The diaphragm is the moving wall of a small pump's chamber and keeps gas with water and ethanol vapour, at 5 to 40 °C, out of the crankcase. Heights count from the crankcase's deck at the top of the stroke: the chamber's roof is flat over 24 mm at +2.4 and curves down to 0 at 37 mm diameter; the crankcase's edge at 37 mm is rounded to 1 mm and lies at −1.2; outside it a groove of 39 to 44 mm diameter, 2.4 mm deep, is closed by a flat plate at 0; a steel stud in the middle has a 15 mm boss from −2 to +0.2 and a 24.5 mm head from there to +1.2, over a dished support that starts flat at −2 and crests at 0, at 28 mm diameter. The centre moves 3.6 mm down and back 2,700 times a minute and rocks 3 degrees, between 100 mbar absolute and 2.4 bar gauge; 5,000 a year.

EPDM stands up to water and ethanol. At 70 Shore A it is firm enough to resist being drawn in under vacuum. It is compression moulded round the stud, which bonds the two and leaves no leak path at the centre.

- **Upper face:** it copies the roof with the flat at +2.2, so only 0.2 mm of gap is left at the top of the stroke.
- **Dome:** the centre travels from 2.2 mm above the rim to 1.4 mm below it. The 6.25 mm free web then needs about 6% more than its flat length at most; starting from flat, the full 3.6 mm would need 15%.
- **Thickness:** 4.2 mm in the middle, where it wraps the stud's head, down to 1.2 mm at the rim, where it bends. Between the support's crest and the rim it is a little thinner still, about 1.0 mm near 32 mm diameter.
- **Bead:** 39.2 to 42.4 mm across and 3 mm high, so the groove squeezes it by 20% and has width to spare for the bulge.

CAD program (FreeCAD, mm):

```python
"""Diaphragm. Moulded in the shape of the chamber's roof, and thick toward the middle; z = 0 is the underside of its stud's boss."""

import math

import FreeCAD as App
import Part
from FreeCAD import Vector

PLAY = 0.3
DECK = 102
CHAMBER_D = 37
PISTON_D = 24
DOME = 2.2
BEAD = (39.2, 42.4, 3)
GROOVE = (39, 44, 2.4)
WEB_T = 1.2
CENTRE_T = 4.2
STUD_BOSS = (15, 2.2)
STUD_HEAD = (24.5, 1)
STUD_L = 10.5
SUPPORT_FLAT = 16
DISH = 36
DISH_R = 7
CREST_R = 3.5
WEB_FALL = 15
STUD_Z = DECK + DOME - CENTRE_T


def polar(angle, radius=1):
    """Vector in the XZ plane, at an angle in degrees from +z toward +x."""
    a = math.radians(angle)
    return Vector(radius * math.sin(a), 0, radius * math.cos(a))


def spline(start, end, start_tangent, end_tangent):
    curve = Part.BSplineCurve()
    curve.interpolate(Points=[start, end], InitialTangent=start_tangent, FinalTangent=end_tangent)
    return curve


def crown(top, rim):
    """Half section of the diaphragm's upper face, and of the chamber's roof: flat at the height top, curving down to rim."""
    flat = Part.LineSegment(Vector(0, 0, top), Vector(PISTON_D / 2, 0, top))
    curve = spline(flat.EndPoint, Vector(CHAMBER_D / 2, 0, rim), Vector(1, 0, 0), Vector(1, 0, 0))
    return flat, curve


def dish(drop, fall):
    """Half section of the support's upper face, or of the face that lies drop under it, over the crest until it slopes down by fall."""
    flat = Part.LineSegment(Vector(0, 0, -drop), Vector(SUPPORT_FLAT / 2, 0, -drop))
    centre = Vector(SUPPORT_FLAT / 2, 0, DISH_R)
    r = DISH_R + drop
    rise_end = centre + polar(180 - DISH, r)
    rise = Part.Arc(flat.EndPoint, centre + polar(180 - DISH / 2, r), rise_end)
    centre = centre + polar(180 - DISH, DISH_R + CREST_R)
    r = CREST_R - drop
    crest = Part.Arc(rise_end, centre + polar((fall - DISH) / 2, r), centre + polar(fall, r))
    return flat, rise, crest


def make_diaphragm_stud():
    """The rubber wraps under its head, and the support clamps it there."""
    head = Part.makeCylinder(STUD_HEAD[0] / 2, STUD_HEAD[1], Vector(0, 0, STUD_BOSS[1]))
    head = head.makeChamfer(PLAY, [e for e in head.Edges if isinstance(e.Curve, Part.Circle)])
    boss = Part.makeCylinder(STUD_BOSS[0] / 2, STUD_BOSS[1])
    shank = Part.makeCylinder(2, STUD_L, Vector(0, 0, -STUD_L))
    shank = shank.makeChamfer(0.5, [e for e in shank.Edges if e.BoundBox.ZMax < -STUD_L + 0.01])
    return head.multiFuse([boss, shank]).removeSplitter()


edge, inner, outer, deck = CHAMBER_D / 2, BEAD[0] / 2, BEAD[1] / 2, DECK - STUD_Z
top, under = deck + (BEAD[2] - GROOVE[2]) / 2, deck - WEB_T
face_flat, face_curve = crown(CENTRE_T, deck)
back_flat, rise, crest = dish(0, WEB_FALL)
web = spline(crest.EndPoint, Vector(edge, 0, under), polar(90 + WEB_FALL), Vector(1, 0, 0))
bead = Part.makePolygon([Vector(x, 0, z) for x, z in [
    (edge, deck), (inner, deck), (inner, top), (outer, top),
    (outer, top - BEAD[2]), (inner, top - BEAD[2]), (inner, under), (edge, under),
]])
axis = Part.LineSegment(Vector(0, 0, 0), Vector(0, 0, CENTRE_T))

profile = Part.Wire(
    [face_flat.toShape(), face_curve.toShape()]
    + bead.Edges
    + [c.toShape() for c in (web, crest, rise, back_flat, axis)]
)
diaphragm = Part.Face(profile).revolve(Vector(0, 0, 0), Vector(0, 0, 1), 360)
diaphragm = diaphragm.cut(make_diaphragm_stud())

result = diaphragm
Part.show(result)
```
